Each shelf of an incubator slides on two guides that hang on slotted uprights. Please design the guide, the same for left and right.

The uprights are 1.5 mm sheet. Their faces are 462 mm apart across the chamber, with 26 mm behind them to the wall. Slots are 3.2 mm wide and 17 mm high, and the front and rear rows are 442.6 mm apart.

The shelf is 457 mm wide, flat where it rests, with upright side rims 12 mm high. With its load it weighs 13.4 kg, so a guide carries 66 N. It is drawn out by hand, and must stay level while partly drawn.

The guide has to hang by itself without a shelf, and stay hooked if the shelf's rear lifts it. It is unhooked by hand for the autoclave. Otherwise it lives in humid air at 37 °C, with nights at 130 °C. Yearly need: 6,400.

A C-shaped rail does the three jobs of carrying, steering and holding down. It is laser cut from 1.2 mm 304, folded and polished.

- **Section:** an 11 mm ledge carries the shelf. The 6.5 mm upper lip leaves 13 mm for the 12 mm rim, so the rear of a partly drawn shelf rises 1 mm before it meets the lip. Past about half way a loaded shelf tips and lifts the guide too, by up to 6.4 mm at the rear hook, until the tab's 10.6 mm neck meets the top of the slot. The guides alone keep the shelf level only as far as half way; from there a hand must carry its front. Each side has 1.3 mm clearance.
- **Strength:** 66 N over 440 mm gives 66 x 440/8 = 3,630 N mm. The 15.4 x 1.2 mm upright alone would see 77 MPa, well under the yield of 304; the hooks are to be tested.
- **Hooks:** a tab at each end drops 3.2 mm behind the slot's lower edge, and a lug rises 2.8 mm at its top. The tab, 16.6 mm high, leaves the 17 mm slot only when lifted by 3.2 to 3.6 mm. Lifted further, the lug catches behind the sheet.
- **Heels:** they reach 12 mm below the ledge's top and lean on the uprights, so the guide can't swing down when empty.

Both ends are alike, so a half turn makes a left guide a right one.

CAD program (FreeCAD, mm):

```python
"""Shelf guide."""

import FreeCAD as App
import Part
from FreeCAD import Vector

T = 1.5
THIN = 1.2
SEAM = 0.3
GUIDE_L = 440
GUIDE_H = 13
HEEL, HOOK, LUG = (10, 12), 3.2, 2.8  # a guide leans on its heels, and its lugs keep it hooked when a drawn shelf lifts it


def block(xs, ys, zs):
    spans = (xs, ys, zs)
    return Part.makeBox(*(abs(b - a) for a, b in spans), Vector(*(min(span) for span in spans)))


def fold(points, t, along):
    """Sheet bent square along a line, with its thickness to the left, extruded by a vector normal to the line's plane."""
    axis = Vector(along).normalize()
    left = [axis.cross(b - a).normalize() for a, b in zip(points, points[1:])]
    ways = [left[0], *(a + b for a, b in zip(left, left[1:])), left[-1]]
    other = [point + way * t for point, way in zip(points, ways)]
    section = Part.Face(Part.makePolygon([*points, *other[::-1], points[0]]))
    sheet = section.extrude(along)
    for a, b, *corners in zip(left, left[1:], points[1:], other[1:]):
        radii = (2 * t, t) if a.cross(b).dot(axis) > 0 else (t, 2 * t)
        for corner, radius in zip(corners, radii):
            middle = corner + along * 0.5
            edges = [e for e in sheet.Edges if e.CenterOfMass.distanceToPoint(middle) < 0.001]
            sheet = sheet.makeFillet(radius, edges)
    return sheet


end, high = GUIDE_L / 2, GUIDE_H + THIN
guide = fold(
    [Vector(x, end, z) for x, z in [(-11, -THIN), (0, -THIN), (0, high), (-6.5, high)]],
    THIN,
    Vector(0, -GUIDE_L, 0),
)
ends = fold(
    [Vector(x, y, THIN) for x, y in [(9, -end - THIN), (0, -end - THIN), (0, end + THIN), (9, end + THIN)]],
    THIN,
    Vector(0, 0, high - 3 * THIN),
)
p = guide.fuse(ends).removeSplitter()
for s in (-1, 1):
    p = p.fuse(block((T + SEAM, 9), (s * (end + THIN), s * (end + 2 * THIN)), (THIN - HOOK, high - 2 * THIN + LUG)))
    p = p.cut(block((-12, 0), (s * (end - HEEL[0] - 2), s * end), (-THIN, THIN)))
    p = p.fuse(block((-THIN, 0), (s * (end - HEEL[0]), s * end), (-HEEL[1], THIN)))
    p = p.removeSplitter()

result = p
Part.show(result)
```
